A cable chain ends on a carriage that moves along a beam. Its end is held by a bracket, and this part holds the bracket up above the carriage's deck.

1. It stands on the deck's top face. The deck's rear edge lies 30 mm behind the part's axis.
2. The bracket is a 50.8 mm square tube that lies across its top and runs rearward. The bracket's underside is 126 mm above the deck.
3. The chain is fixed 210 mm behind the part's axis and 177 mm above the deck. It pulls with up to 300 N along the beam, in either direction, and weighs 150 N.
4. Cables run over the deck nearby, so no stays or ribs may spread out from the foot.
5. Thirty a year are needed.

The chain's pull acts 210 mm behind the post, so it twists the post as well as bending it. A closed tube suits both. I take 50.8 mm square tube with a 3 mm wall in S235, which matches the bracket's width, so the two can be welded along flush sides.

At the foot, 300 N × 177 mm is 53 N m. With a modulus of 8,100 mm³, that is 7 MPa, and the chain's weight adds 4 MPa. The twist of 63 N m adds a shear of 5 MPa. The section is therefore set by the bracket it carries and not by strength, and it needs no ribs.

The length is 126 mm, cut square at both ends. The deck closes the bottom and the bracket covers the top. Half the tube is 25.4 mm, so it stands 4.6 mm inside the deck's rear edge, just enough for a small weld on that side.

The part in CadQuery (millimetres):

```python
"""Chain riser."""

import cadquery as cq

T3 = 2.66
T16 = 15.88
DECK_Z = 3950
DECK_TOP = DECK_Z + T16
Y_CHAIN_RADIUS = 150
TROUGH_Z = 3840
STILE = 50.8
w = STILE
h = STILE
wall = 3
length = TROUGH_Z + T3 + 2 * Y_CHAIN_RADIUS - STILE - DECK_TOP

bore = (
    cq.Workplane("XY")
    .rect(w - 2 * wall, h - 2 * wall)
    .extrude(length)
    .edges("|Z")
    .fillet(wall)
)

piece = (
    cq.Workplane("XY")
    .rect(w, h)
    .extrude(length)
    .edges("|Z")
    .fillet(2 * wall)
    .cut(bore)
)

result = piece
```
